An IP55 motor needs its rear end closed and its rear bearing held, at 3,000 a year, while cooling air passes round the outside. Rearward from the frame's end face: the frame has a Ø190 bore and four M6 threads at 111 mm radius, at 0, 90, 180 and 270°; the winding reaches 14 mm at up to 86 mm radius; a 6206 bearing (Ø62) lies at 22 to 38 mm and must slide as the shaft warms, against a wave washer that needs 2.5 mm and presses with about 130 N; a 47 x 7 seal runs on the Ø30 shaft; the fan starts at 56 mm. The fan cover, Ø258 inside, is held by four radial M4 screws at 11 mm, in line with the frame's threads, and no 12 mm finger may reach the fan through the wider gaps between the frame's fins at 45°.

The rotor runs with a small air gap, so the bearing must be true to the frame. Spigot (Ø189.98), bearing bore and seal bore are turned in one chucking on a die-cast A380 dish with walls of about 4 mm.

The Ø62 bore ends at 40.5 mm. That leaves the wave washer its 2.5 mm behind the bearing, and the ring can slide against it. The seal goes in from the inside against a shoulder at 49 mm, and the hub ends at 51.5 mm, 4.5 mm clear of the fan. Eight ribs tie the hub to the dish.

Four lugs do two jobs. Each takes an M6 screw into the frame and runs on out to 128.9 mm radius, where its end supports the fan cover and holds the M4 thread. They are mostly only 8 mm wide, which leaves the ring between shield and cover open for air.

The draft opens each M6 screw's hole from 6.6 mm at the frame to 7.9 mm under the head. That would leave a cap screw's bare head a ring only 0.7 mm wide, about 20 mm², and the 9 kN of a fully tightened screw would press on it with 450 MPa and sink the head into the A380. Each head therefore sits on a steel M6 washer, 12 mm across and 1.6 mm thick, which brings the pressure down to about 140 MPa. The boss round the hole is 12 mm across at its top and carries the whole washer, and an M6 x 30 screw still reaches 10.4 mm into the frame.

At 45°, where the frame's fins part, a 4 mm rib stands in the middle of each gap as a finger guard.

CAD program (FreeCAD, mm):

```python
"""Rear shield."""

import FreeCAD as App
import Part
from FreeCAD import Vector
from math import cos, radians, sin, tan

WALL = 4
STOCK = 0.6
DRAFT = 2
CLEAR = {4: 5, 5: 5.5, 6: 6.6, 8: 9, 10: 11}
PITCH = {4: 0.7, 5: 0.8, 6: 1, 8: 1.25, 10: 1.5}
TAP_DRILL = {4: 3.3, 5: 4.2, 6: 5, 8: 6.8, 10: 8.5}
THREAD = {4: 10, 5: 10, 6: 14, 8: 17, 10: 16}  # depth of blind threads
FRAME_REAR = 432
REAR_BEARING = 454
PILOT_PLAY = 0.01
HUB_BOSS_R = 36
FRAME_R = 100
LUG_R = 111
REAR_LUG = 18
SHIELD_SPIGOT = 4
STATOR_D = 190
HOOD_R = 130
HOOD_T = 1
HOOD_SCREW_AT = 443
BEARING_D = 62
BEARING_W = 16
SEAL_W = 7
REAR_SEAL_D = 47
WAVE_GAP = 2.5
ORIGIN, X, Z = Vector(0, 0, 0), Vector(1, 0, 0), Vector(0, 0, 1)


def lean(height, angle=DRAFT):
    return abs(height) * tan(radians(angle))


def around(r, angle, z=0):
    return Vector(r * cos(radians(angle)), r * sin(radians(angle)), z)


def circle_of(shape, count, start=0):
    return [shape.rotated(ORIGIN, Z, start + 360 * k / count) for k in range(count)]


def outline(points):
    """A closed wire in XY; a third number in a point rounds that corner."""
    corners = [Vector(p[0], p[1], 0) for p in points]
    joints = []
    for p, before, corner, after in zip(points, corners[-1:] + corners[:-1], corners, corners[1:] + corners[:1]):
        if len(p) == 3:
            radius = p[2]
            u, v = (before - corner).normalize(), (after - corner).normalize()
            half = u.getAngle(v) / 2
            reach = radius / tan(half)
            middle = corner + (u + v).normalize() * (radius / sin(half) - radius)
            joints.append((corner + u * reach, middle, corner + v * reach))
        else:
            joints.append((corner,))
    edges = []
    for joint, following in zip(joints, joints[1:] + joints[:1]):
        if len(joint) == 3:
            edges.append(Part.Arc(*joint).toShape())
        edges.append(Part.LineSegment(joint[-1], following[0]).toShape())
    return Part.Wire(edges)


def section(points):
    """A face in XZ with the outline (r, z)."""
    return Part.Face(outline(points)).rotated(ORIGIN, X, 90)


def revolved(points):
    return section(points).revolve(ORIGIN, Z, 360)


def boss(d, root, tip, angle=DRAFT):
    """A drafted boss or core pin, d across at its tip."""
    way = Z if tip > root else Vector(0, 0, -1)
    return Part.makeCone(d / 2 + lean(tip - root, angle), d / 2, abs(tip - root), Vector(0, 0, root), way)


def oblong(length, width, radius, at=(0, 0)):
    return outline([(at[0] + i * length / 2, at[1] + j * width / 2, radius) for i, j in ((-1, -1), (1, -1), (1, 1), (-1, 1))])


def prism(length, width, radius, at, base, height, angle=DRAFT):
    """A drafted oblong block that stands on z = base."""
    inset = lean(height, angle)
    bottom = oblong(length, width, radius, at).translated(Vector(0, 0, base))
    top = oblong(length - 2 * inset, width - 2 * inset, radius - inset, at).translated(Vector(0, 0, base + height))
    return Part.makeLoft([bottom, top], True, True)


def fin(points, thick, angle):
    """A radial fin with the outline (r, z), thinning toward +z."""
    low, high = min(p[1] for p in points) - 1, max(p[1] for p in points) + 1
    tip = thick / 2 - lean(high - low, angle)
    side = section(points).translated(Vector(0, -thick, 0)).extrude(Vector(0, 2 * thick, 0))
    taper = Part.makePolygon([Vector(0, -thick / 2, low), Vector(0, thick / 2, low), Vector(0, tip, high),
                              Vector(0, -tip, high), Vector(0, -thick / 2, low)])
    return side.common(Part.Face(taper).extrude(Vector(HOOD_R, 0, 0)))


def tapped(d, place, way):
    """A blind thread that starts at the place and runs along way."""
    depth, r = THREAD[d], TAP_DRILL[d] / 2
    drilled = depth + 2 * PITCH[d]
    hole = revolved([(0, -1), (d / 2, -1), (d / 2, depth), (r, depth), (r, drilled), (0, drilled + lean(r, 20))])
    return hole.transformed(App.Placement(place, App.Rotation(Z, way)).toMatrix())


SHIELD_FIT = STATOR_D / 2 - PILOT_PLAY
REGISTER = [(SHIELD_FIT - 0.5, -SHIELD_SPIGOT), (SHIELD_FIT, 0.5 - SHIELD_SPIGOT), (SHIELD_FIT, 0)]


def shield_dish(height, lug_h, lug_w, lug_reach):
    """An end shield: spigot below z = 0, dish and four lugs above."""
    r, end = STATOR_D / 2, -SHIELD_SPIGOT - STOCK
    dish = revolved([(0, end), (r + 0.4, end), (r + 0.6, -STOCK), (FRAME_R, -STOCK), (FRAME_R - 0.3, 5), (r + 0.5, 6), (r - 1, height, 9), (0, height)])
    lug = prism(lug_reach - 88, lug_w, lug_w / 6, ((lug_reach + 88) / 2, 0), -STOCK, lug_h + STOCK, 1)
    dish = dish.multiFuse(circle_of(lug, 4)).removeSplitter()
    return dish.cut(revolved([(0, end), (r - 3.5, end), (r - 5, height - WALL - 0.5, 5), (0, height - WALL - 0.5)]))


def shield_register():
    return revolved([(80, -SHIELD_SPIGOT), *REGISTER, (140, 0), (140, -10), (80, -10)])


REAR_DISH, REAR_HUB = 30, REAR_BEARING - FRAME_REAR - 2
REAR_FLOOR = REAR_BEARING + BEARING_W + WAVE_GAP - FRAME_REAR
REAR_SEAL_SEAT = REAR_FLOOR + SEAL_W + 1.5
REAR_NOSE, REAR_MOUTH = REAR_SEAL_SEAT + 2.5, 40
REAR_BORES = [(BEARING_D / 2 + 0.5, REAR_HUB), (BEARING_D / 2, REAR_HUB + 0.5), (BEARING_D / 2, REAR_FLOOR), (REAR_SEAL_D / 2 + 0.5, REAR_FLOOR),
              (REAR_SEAL_D / 2, REAR_FLOOR + 1.5), (REAR_SEAL_D / 2, REAR_SEAL_SEAT), (REAR_MOUTH / 2 - 1, REAR_SEAL_SEAT)]


def rear_shield_casting():
    shield = shield_dish(REAR_DISH, REAR_LUG, 8, HOOD_R - HOOD_T - 0.1)
    at_lug = Vector(LUG_R, 0, 0)
    shield = shield.multiFuse(circle_of(boss(12, -STOCK, REAR_LUG, 1).translated(at_lug), 4)).removeSplitter()
    # the draft opens these holes to 7.9 under the heads, so each screw takes a 12 mm washer
    shield = shield.cut(circle_of(boss(CLEAR[6], REAR_LUG, -STOCK).translated(at_lug), 4))
    hub = revolved([(0, REAR_HUB), (HUB_BOSS_R + 0.5, REAR_HUB), (HUB_BOSS_R + 1, REAR_DISH - 2), (HUB_BOSS_R, REAR_FLOOR + WALL, 3),
                    (REAR_SEAL_D / 2 + 5, REAR_FLOOR + WALL), (REAR_SEAL_D / 2 + 4.5, REAR_NOSE), (0, REAR_NOSE)])
    shield = shield.fuse(hub).removeSplitter()
    web = fin([(HUB_BOSS_R - 3, REAR_DISH - 1), (86, REAR_DISH - 1), (HUB_BOSS_R - 3, REAR_FLOOR)], 4, 2)
    shield = shield.multiFuse(circle_of(web, 8)).removeSplitter()
    # ribs keep fingers from the fan where the frame's fins part
    rib = fin([(STATOR_D / 2 - 2, -STOCK), (HOOD_R - 4, -STOCK), (HOOD_R - 5, 12), (STATOR_D / 2 - 2, 12)], 4, DRAFT)
    shield = shield.multiFuse(circle_of(rib, 4, 45)).removeSplitter()
    for core in (boss(BEARING_D - 2, REAR_HUB - 1, REAR_FLOOR - STOCK, 1.7), boss(REAR_SEAL_D - 1.4, REAR_FLOOR - 2, REAR_SEAL_SEAT - STOCK),
                 boss(REAR_MOUTH, REAR_FLOOR, REAR_NOSE + 1)):
        shield = shield.cut(core)
    return shield


shield = rear_shield_casting()
shield = shield.cut(shield_register())
shield = shield.cut(revolved([(0, REAR_HUB), *REAR_BORES, (0, REAR_SEAL_SEAT)]))
for angle in range(0, 360, 90):
    shield = shield.cut(tapped(4, around(HOOD_R - HOOD_T, angle, HOOD_SCREW_AT - FRAME_REAR), around(-1, angle)))

result = shield.removeSplitter()
Part.show(result)
```
